Design the socket that holds one arm of a barrow's wheel fork under a 22 mm square bed bar, 313 mm long. The arm is 22 mm square steel tube and enters 140 mm from the front; it must come out by hand for packing. An M8 hand screw, in a nut welded to the socket's underside, clamps it upward with about 1.9 kN. Over a kerb the wheel lifts the arm with 700 N, 159 mm ahead of the socket's mouth. Each barrow has four sockets, two of them spare for a second wheel, so 32,000 are made a year. Mud and rain get in.

A 25 x 25 x 1 mm tube has a 23 mm bore, which gives the arm 1 mm of total play for coating and dirt. It is S355, sawn to 148 mm, so the arm's 140 mm fits with 8 mm over. Both ends stay open, and water runs out.

The wheel's lift tips the arm: its inner end is pressed down onto the screw. The further the screw is from the mouth, the less it carries. I put the 9 mm hole 28 mm from the rear end, 120 mm behind the mouth. The screw then takes 700 x 159 / 120 = 0.93 kN, half its clamping force, so the arm stays tight against the upper wall.

The tube is drilled and tumbled, then welded under the bar. The nut's thread is masked for powder coating.

The part in FreeCAD (millimetres):

```python
"""Fork socket."""

import FreeCAD as App
import Part
from FreeCAD import Vector

LARGE = 25
WALL = 1
CORNER = 2
STUD_HOLE = 9
SOCKET_LENGTH = 148
SOCKET_KNOB = 120  # behind the socket's mouth


def square_bar(side, corner):
    """A square bar along X, centred on the axis, its long edges rounded."""
    bar = Part.makeBox(SOCKET_LENGTH, side, side, Vector(0, -side / 2, -side / 2))
    long_edges = [e for e in bar.Edges if e.BoundBox.XLength > SOCKET_LENGTH / 2]
    return bar.makeFillet(corner, long_edges)


bore = square_bar(LARGE - 2 * WALL, CORNER - WALL)

under = Part.makeCylinder(
    STUD_HOLE / 2,
    LARGE,
    Vector(SOCKET_LENGTH - SOCKET_KNOB, 0, 0),
    Vector(0, 0, -1),
)

tube = square_bar(LARGE, CORNER).cut(bore).cut(under)

result = tube
Part.show(result)
```
